This is one phase of a three-phase stator for a flooded thruster motor, and 3,000 are needed a year. The phases are joined in delta and must give 300 rpm/V with fourteen poles of about 0.14 mWb and a winding factor of 0.933. Peak supply current is 44 A.

Heights are from the motor's mounting face, angles from +x. The core stands from 17 to 41.85 mm. Your teeth are at 45, 75, 225 and 255 degrees, 3.8 mm wide over their coat. The coated slots run from 11.6 to 18.8 mm from the axis with 1.8 mm mouths, and you share each slot equally with the coil on the next tooth. Neighbouring coils, and opposite ones, must have opposite sense.

Below the core there is room down to a floor at 9 mm, round a 20.5 mm hub; on the +y side, between hub and wall, a well for the splices, 17 mm wide, goes down to 3 mm. Above, resin ends at 46.6 mm. The ends enter splices at y = 14.8 mm, height 7, x = 4.4 and −0.6 mm, 3 mm deep. The other two phases cross the same space.

Nine turns on each of four teeth give 36 × 0.933 × 0.14 mWb × 7 pole pairs = 0.033 V s/rad at the crest, about 304 rpm/V averaged over the controller's steps.

The wire is enamelled copper, 1 mm thick, laid on the teeth in one length of about 2.6 m, so the only joints are at the two ends. That makes 57 mΩ. Six turns lie against the tooth and three nest over them at the slot's wide end. A fourth there would sit 0.25 mm from the slot's middle, less than half a wire, and hit the next coil.

Below the core the outer turns hang 1 to 1.2 mm lower, because they cross the inner ones. The runs are stacked by height: links between neighbouring coils at 12.9 mm, the crossing to the opposite pair at 11.1, and the tails at 9.9, just above the floor.

The model, in build123d:

```python
"""Stator winding A."""

import math
from functools import cache
from build123d import *

CORE_Z = 17
SHEET, SHEETS = 0.35, 71  # the thinnest electrical steel in stock
TEETH = 12
TOOTH_PITCH = 360 / TEETH
CORE_H = SHEET * SHEETS
CORE_TOP = CORE_Z + CORE_H
WIRE = 1
WIRE_PITCH = 1.25
FIRST_TURN = 11.95  # from the axis, along the tooth
INNER_TURNS, OUTER_TURNS = 6, 3
INNER_LAYER, OUTER_LAYER = 2.5, 3.45  # from the tooth's middle
CROSSING_DROP = (1, 1.2, 1.2)  # below the core the outer layer's turns hang lower, since they cross the inner ones
TIGHT_BEND, WIDE_BEND = 1.2, 8
LINK_Z, LINK_WAY = 12.9, ((13.2, 12), (14.1, 13))  # from a coil to its neighbour: radius, angle from the coil's tooth
CROSS_Z = 11.1  # from a pair of coils to the opposite pair
CROSS_WAY = ((16.5, 45), (15, 85), (15, 125), (13.5, 165))  # radius, angle from the phase's first tooth
TAIL_Z = 9.9  # the tails lie side by side over the floor, and drop into the splices' well
TAIL_WAYS = ((11.5, WIDE_BEND, ((11.8, 40), (11.8, 78), (12.4, 125))), (12.4, TIGHT_BEND, ((14.5, 51),)), (13.4, WIDE_BEND, ((15.8, 40),)))
PHASES = {"A": (45, (1, 1), (-1, 0)), "B": (285, (1, 0), (-1, 2)), "C": (165, (-1, 1), (1, 2))}
LEAD_PITCH = 5
LEAD_Z = 7
SPLICE_Y = 14.8
SPLICE_DEPTH = 3


def spot(x, y, z, angle=0.0):
    return Vector(x, y, z).rotate(Axis.Z, angle)


def coil_legs(angle, hand):
    """Where the wire passes the slots beside one tooth, up and down by turns, each with the drop of its turn. hand: 1 or -1."""
    inner = [(FIRST_TURN + k * WIRE_PITCH, INNER_LAYER, 0) for k in range(INNER_TURNS)]
    outer = [(inner[-1][0] - (k + 0.5) * WIRE_PITCH, OUTER_LAYER, CROSSING_DROP[k]) for k in range(OUTER_TURNS)]
    return [(spot(x, side * hand * layer, 0, angle), drop) for x, layer, drop in inner + outer for side in (1, -1)]


def coil_corners(angle, hand, start_z, end_z):
    """One coil as corners (point, bend radius); two corners make each half-round end turn."""
    legs = coil_legs(angle, hand)
    corners = [(legs[0][0] + Vector(0, 0, start_z), TIGHT_BEND)]
    for k, ((a, _), (b, drop)) in enumerate(zip(legs, legs[1:])):
        radius = (b - a).length / 2
        z = CORE_Z - radius - drop if k % 2 else CORE_TOP + radius
        corners += [(a + Vector(0, 0, z), radius), (b + Vector(0, 0, z), radius)]
    return corners + [(legs[-1][0] + Vector(0, 0, end_z), TIGHT_BEND)]


def tail_corners(side, tail):
    """From the floor of a splice up out of the well and toward the coil. The innermost tails go half round the hub to the middle splice."""
    x = side * (WIRE_PITCH / 2, LEAD_PITCH - WIRE_PITCH / 2, LEAD_PITCH + WIRE_PITCH / 2)[tail]
    y, bend, way = TAIL_WAYS[tail]
    return [(Vector(x, SPLICE_Y + SPLICE_DEPTH, LEAD_Z), 0), (Vector(x, y, LEAD_Z), TIGHT_BEND), (Vector(x, y, TAIL_Z), TIGHT_BEND),
            *[(spot(0, radius, TAIL_Z, -side * angle), bend) for radius, angle in way]]


def wire_corners(phase):
    """One phase, wound from one length of wire: two neighbouring coils, then the opposite two."""
    first, start, end = PHASES[phase]
    head, tail = tail_corners(*start), tail_corners(*end)[::-1]
    second = first + 180
    links = [(spot(radius, 0, LINK_Z, tooth + angle), TIGHT_BEND) for tooth, (radius, angle) in zip((first, second), LINK_WAY)]
    return [
        *head,
        *coil_corners(first, -1, TAIL_Z, LINK_Z),
        links[0],
        *coil_corners(first + TOOTH_PITCH, 1, LINK_Z, CROSS_Z),
        *[(spot(radius, 0, CROSS_Z, first + angle), WIDE_BEND) for radius, angle in CROSS_WAY],
        *coil_corners(second, 1, CROSS_Z, LINK_Z),
        links[1],
        *coil_corners(second + TOOTH_PITCH, -1, LINK_Z, TAIL_Z),
        *tail]


def wire_path(phase):
    """The wire's centre line as straights and arcs, in the order of winding."""
    corners = wire_corners(phase)
    edges, here = [], corners[0][0]
    for (before, _), (corner, radius), (after, _) in zip(corners, corners[1:], corners[2:]):
        way_in, way_out = (corner - before).normalized(), (after - corner).normalized()
        set_back = radius * math.tan(math.radians(way_in.get_angle(way_out)) / 2)
        start, end = corner - way_in * set_back, corner + way_out * set_back
        if (start - here).length > 1e-6:
            edges += [Edge.make_line(here, start), Edge.make_tangent_arc(start, way_in, end)]
        else:  # the second half of an end turn
            edges[-1] = Edge.make_three_point_arc(edges[-1] @ 0, start, end)
        here = end
    return edges + [Edge.make_line(here, corners[-1][0])]


@cache
def make_winding(phase):
    path = Wire(wire_path(phase))
    with BuildPart() as winding:
        with BuildSketch(Plane(origin=path @ 0, z_dir=path % 0)):
            Circle(WIRE / 2)
        sweep(path=path)
    return winding.part


result = make_winding('A')
```
